- Steadies the rear corner of a robot's front deck, a moulded cover, where it arches over a drive wheel.
- Datum: midway between two M5 threads, 20 mm apart along the robot, in the top of a frame lug 16 mm wide.
- The deck's M5 screw comes down from above at a point 49 mm outboard, 90 mm to the rear and 62 mm up.
- A round skirt of 227 mm radius moves up and down close by. Its axis is 205 mm inboard and 122 mm to the rear. With the lift down and the floor flat, its lower edge is 21 mm above the datum. The chassis is hinged, and when its nose drops by the full 4.5°, that edge sinks to about 15 mm above the datum's level at the lug, and 11 mm at the deck's screw.
- Load: the corner's weight, and a light push of 40 N.
- Needed on the left and, mirrored, on the right: 6,000 a year in all.

The straight way up from lug to screw would pass within a millimetre of the moving skirt. So the stay runs out low first, below the skirt's edge, and climbs past that edge only where more than 7 mm lie between them. There it rises steeply, about 66° off the flat, to a short shelf under the deck.

It is a strip of 5052-H32, 24 mm wide and 2.5 thick, laser-cut with two bends. Under the 40 N push its weakest place is at the lug's edge, where a spare hole comes to lie; that is to be tested. It steadies the deck but isn't a step to lean on.

The strip leaves the lug at 29° to the robot's length, so the two screws lie askew in it, and the other way round on the other side. Four holes instead of two let one part serve left and right. A hole in the shelf takes an M5 clinch nut for the deck's screw.

The model, in FreeCAD:

```python
"""Deck stay. Its y runs along the strip, and its origin lies 128 mm below the brief's datum."""

import math
import FreeCAD as App
import Part
from FreeCAD import Vector

SIDES = (1, -1)


def polar(r, degrees):
    return r * math.cos(math.radians(degrees)), r * math.sin(math.radians(degrees))


def corners(x, y):
    return [(s * x, t * y) for t in SIDES for s in SIDES]


CLEAR = {3: 3.4, 4: 4.5, 5: 5.5, 6: 6.6, 8: 9, 10: 10.5}
GAP = 0.5
HUMP_SCREW = (254, -32, 190)
HINGE_LUG = (196, 212, 128)  # its faces and its top, on the sub-frame
SHEET, SHEET_R = 2.5, 2.5  # bent brackets and their inside radius
STAY_AT, STAY_PITCH, STAY_WIDTH = (205, -122), 20, 24  # a deck stay runs from two screws on the hinge lug to the hump's screw
STAY_ANGLE = math.degrees(math.atan2(HUMP_SCREW[0] - STAY_AT[0], HUMP_SCREW[1] - STAY_AT[1]))
STAY_REACH = math.dist(STAY_AT, HUMP_SCREW[:2])
STAY_HOLES = corners(*polar(STAY_PITCH / 2, 90 - STAY_ANGLE))
STAY_PATH = [(-16, HINGE_LUG[2]), (STAY_REACH - 40, HINGE_LUG[2]), (STAY_REACH - 13, HUMP_SCREW[2] - SHEET), (STAY_REACH + 10, HUMP_SCREW[2] - SHEET)]  # its underside, along it and up; it rises outside the lift's skirt


def outline(points, radii):
    """A polygon, with its corners rounded."""
    edges = []
    ends = []  # where each corner begins and ends
    arcs = []
    for i, (p, r) in enumerate(zip(points, radii)):
        if not r:
            ends.append((p, p))
            arcs.append(None)
            continue
        a = (points[i - 1] - p).normalize()
        b = (points[(i + 1) % len(points)] - p).normalize()
        half = a.getAngle(b) / 2
        start = p + a * (r / math.tan(half))
        end = p + b * (r / math.tan(half))
        middle = p + (a + b).normalize() * (r / math.sin(half) - r)
        ends.append((start, end))
        arcs.append(Part.Arc(start, middle, end).toShape())
    for i, arc in enumerate(arcs):
        if arc:
            edges.append(arc)
        edges.append(Part.LineSegment(ends[i][1], ends[(i + 1) % len(ends)][0]).toShape())
    return Part.Face(Part.Wire(edges))


def bent_section(path):
    """The section of a strip that is bent along the corners of its middle line."""
    path = [Vector(0, y, z) for y, z in path]
    ways = [(b - a).normalize() for a, b in zip(path, path[1:])]
    sides = [Vector(0, -way.z, way.y) for way in ways]
    mitres = [sides[0], *[(a + b) * (1 / (1 + a.dot(b))) for a, b in zip(sides, sides[1:])], sides[-1]]
    turns = [a.cross(b).x for a, b in zip(ways, ways[1:])]
    upper = [0, *[SHEET_R if turn > 0 else SHEET_R + SHEET for turn in turns], 0]
    lower = [0, *[SHEET_R + SHEET if turn > 0 else SHEET_R for turn in turns], 0]
    points = [p + m * (SHEET / 2) for p, m in zip(path, mitres)] + [p - m * (SHEET / 2) for p, m in zip(path, mitres)][::-1]
    return outline(points, upper + lower[::-1])


CLINCH_HOLE = 6.4
STAY_LINE = [(y, z + SHEET / 2) for y, z in STAY_PATH]

section = bent_section(STAY_LINE).translated(Vector(-STAY_WIDTH / 2, 0, 0))
stay = section.extrude(Vector(STAY_WIDTH, 0, 0))

holes = [Part.makeCylinder(CLEAR[5] / 2, SHEET + 2 * GAP, Vector(x, y, HINGE_LUG[2] - GAP)) for x, y in STAY_HOLES]
holes.append(Part.makeCylinder(CLINCH_HOLE / 2, SHEET + 2 * GAP, Vector(0, STAY_REACH, HUMP_SCREW[2] - SHEET - GAP)))
for hole in holes:
    stay = stay.cut(hole)

result = stay
Part.show(result)
```
